Outer half of a multicopter's arm hinge; the arm folds down 90° for transport. 480 a year. Datum: arm axis at the joint face, x outward, z up.

- Inner half: butts at x = 0 over a 38 mm width. Its cheeks stand 31.2 mm apart and hold a 5 mm pin at z = −22. Past the joint face they reach x = 6.5, from z = −15.5 down to z = −36, where they can stop the hanging arm.
- Pin bushes: 5 x 7 mm, with 11 mm flanges 1 mm thick.
- Latch hook: drops behind this part at x = 4, down to z = 29. The latch's roof is at z = 38.5; ramps under it lift the hook as the arm comes up.
- Arm tube: 30 mm, starting at x = 4, with a level M3 cross bolt at x = 28.
- Leads of 7 and 2.5 mm pass through.
- Loads: 60 N up at x = 182 in flight; 100 N on the rotor when hanging.
- Wet, sunny, light.

At 480 a year a mould pays, and glass-filled PA6 gives a stiff, light fitting. The mould opens along the arm, so walls have 0.6° draft. The pin and bolt holes lie across that direction and are drilled in a jig afterwards.

Flight thrust makes 10.9 N m about the low pin and presses the joint shut. A 4 mm flange takes this in compression. It rises to z = 35 as the tooth for the hook, with its outer top edge sloped to lead the hook down behind it.

The hanging arm is the harder case: 100 N x 182 mm, stopped 14 mm from the pin, is 1,300 N. Ledges 4.5 mm thick and 22 mm long land on the cheeks, and the two 4 mm lugs keep 6 mm of material below the bush holes.

The tube sits in a 48 mm deep socket with slight draft, glued and cross bolted on side flats. A 22 mm hole passes the leads.

The model, in FreeCAD:

```python
"""Fold knuckle."""

import math
import FreeCAD as App
import Part
from FreeCAD import Vector

TUBE_D = 30
CLEAR = {3: 3.4, 4: 4.5}  # ISO 273 clearance holes
FOLD_L = 52
FOLD_W = 38
FOLD_DRAFT = 0.6
SLEEVE_D, SOCKET_D, FLANGE_T, LEAD_HOLE = 37, TUBE_D + 0.2, 4, 22
LUG_T = 4
LUG_Y = 14.4
LUG_R = 6.5
PIN_Z = -22
BUSH_D = 7
LUG_DROP = 3
FOLD_BOLT_X = 28
LEDGE_T = 4.5
LEDGE_L = 22
TOOTH_TOP = 35
TOOTH_W = 24
LATCH_Z = 31.5
LATCH_TOP = 41
SIDES = (1, -1)


def slope(angle):
    return math.tan(math.radians(angle))


def rod(d, start, end, end_d=None):
    """A round between two points, tapered if end_d is given."""
    start = Vector(*start)
    way = Vector(*end) - start
    if end_d is None:
        return Part.makeCylinder(d / 2, way.Length, start, way)
    return Part.makeCone(d / 2, end_d / 2, way.Length, start, way)


def prism(points, way):
    """A closed polygon extruded along a vector."""
    points = [Vector(*p) for p in points]
    return Part.Face(Part.makePolygon(points + points[:1])).extrude(way)


def block(bottom, top, length, draft_top=True):
    """A block of full width along +X, drafted toward its far end."""
    d = length * slope(FOLD_DRAFT)
    y = FOLD_W / 2
    far_top = top - d if draft_top else top
    wedge = Part.makeWedge(bottom, 0, -y, -y + d, bottom + d,
                           top, length, y, y - d, far_top)
    # the wedge's own x, y, z become Z, X, Y
    wedge.rotate(Vector(0, 0, 0), Vector(1, 1, 1), -120)
    return wedge


def wall_plan(outer, thickness, start, end):
    """A pair of lengthwise walls seen from above, thickest at the parting and drafted toward both ends."""
    stations = [(x, abs(x) * slope(FOLD_DRAFT)) for x in (start, 0, end)]
    corners = [(x, outer - d) for x, d in stations] + [(x, outer - thickness + d) for x, d in stations[::-1]]
    return [[(x, s * y, -LATCH_TOP) for x, y in corners] for s in SIDES]


def walls(side_view, plan):
    return [prism(points, Vector(0, 0, 2 * LATCH_TOP)).common(side_view) for points in plan]


def fold_socket(way):
    """The tube's socket and the lead's way; way: -1 in the inner half, 1 in this part."""
    mouth = SOCKET_D + 2 * (FOLD_L - FLANGE_T) * slope(0.5)
    return [
        rod(SOCKET_D, (way * FLANGE_T, 0, 0), (way * FOLD_L, 0, 0), mouth),
        rod(mouth - 0.1, (way * (FOLD_L - 0.6), 0, 0), (way * FOLD_L, 0, 0), mouth + 1.1),
        rod(LEAD_HOLE, (0, 0, 0), (way * FLANGE_T, 0, 0), LEAD_HOLE + 0.4),
    ]


# flange: shoulders at z = 14, corners rounded to 3
SHOULDER_Z, ROUND = 14, 3
flank = math.atan2(FOLD_W / 2 - TOOTH_W / 2, TOOTH_TOP - SHOULDER_Z)
low_round = (FOLD_W / 2 - ROUND, SHOULDER_Z - ROUND * math.tan(flank / 2))
top_round = (TOOTH_W / 2 - ROUND * math.tan(math.pi / 4 - flank / 2), TOOTH_TOP - ROUND)


def tooth_outline(x):
    """The flange above the centres of its shoulder rounds, at a distance x from the parting."""
    r = ROUND - x * slope(FOLD_DRAFT)

    def arc(centre, start, end, side):
        return [Vector(x, side * (centre[0] + r * math.cos(a)), centre[1] + r * math.sin(a))
                for a in (start, (start + end) / 2, end)]

    arcs = [
        arc(low_round, 0, flank, 1),
        arc(top_round, flank, math.pi / 2, 1),
        arc(top_round, math.pi / 2, flank, -1),
        arc(low_round, flank, 0, -1),
    ]
    edges = []
    for i, points in enumerate(arcs):
        edges.append(Part.Arc(*points).toShape())
        edges.append(Part.LineSegment(points[2], arcs[(i + 1) % 4][0]).toShape())
    return Part.Wire(edges)


drilled = True

lean, low = FOLD_L * slope(FOLD_DRAFT), PIN_Z - LUG_R - LUG_DROP
across = Vector(0, 2 * FOLD_W, 0)

cheek = prism([(0, -FOLD_W, low), (FOLD_L, -FOLD_W, low + LUG_DROP + 2),
               (FOLD_L, -FOLD_W, -5), (0, -FOLD_W, -5)], across)
a, b = Vector(-LUG_R, -FOLD_W, PIN_Z), Vector(LUG_R, -FOLD_W, PIN_Z)
c, d = Vector(LUG_R, -FOLD_W, PIN_Z - LUG_DROP), Vector(-LUG_R, -FOLD_W, PIN_Z - LUG_DROP)
slot = Part.Wire([
    Part.Arc(a, Vector(0, -FOLD_W, PIN_Z + LUG_R), b).toShape(),
    Part.LineSegment(b, c).toShape(),
    Part.Arc(c, Vector(0, -FOLD_W, low), d).toShape(),
    Part.LineSegment(d, a).toShape(),
])
side_view = cheek.fuse(Part.Face(slot).extrude(across)).removeSplitter()

heel = PIN_Z + LUG_R + 0.2
flange = block(heel, low_round[1], FLANGE_T, draft_top=False)
tooth = Part.makeLoft([tooth_outline(0), tooth_outline(FLANGE_T)], True, True)
flange = flange.fuse(tooth).removeSplitter()
flange = flange.cut(prism([(FLANGE_T, -FOLD_W, LATCH_Z + 0.5), (FLANGE_T, -FOLD_W, TOOTH_TOP),
                           (FLANGE_T - 1, -FOLD_W, TOOTH_TOP)], across))  # lead-in for the hook

knuckle = flange.fuse(rod(SLEEVE_D, (0, 0, 0), (FOLD_L, 0, 0), SLEEVE_D - 2 * lean)).removeSplitter()
for wall in walls(side_view, wall_plan(LUG_Y, LUG_T, -LUG_R - 1, FOLD_L)):
    knuckle = knuckle.fuse(wall)
knuckle = knuckle.removeSplitter()
# ledges that land on the inner half's cheeks when the arm hangs down
knuckle = knuckle.fuse(block(heel, heel + LEDGE_T, LEDGE_L)).removeSplitter()
# flats for the cross bolt
knuckle = knuckle.fuse(block(-4.5, 4.5, FOLD_L)).removeSplitter()
for tool in fold_socket(1):
    knuckle = knuckle.cut(tool)
if drilled:
    for d, x, z in ((BUSH_D, 0, PIN_Z), (CLEAR[3], FOLD_BOLT_X, 0)):
        knuckle = knuckle.cut(rod(d, (x, -FOLD_W, z), (x, FOLD_W, z)))

result = knuckle.removeSplitter()
Part.show(result)
```
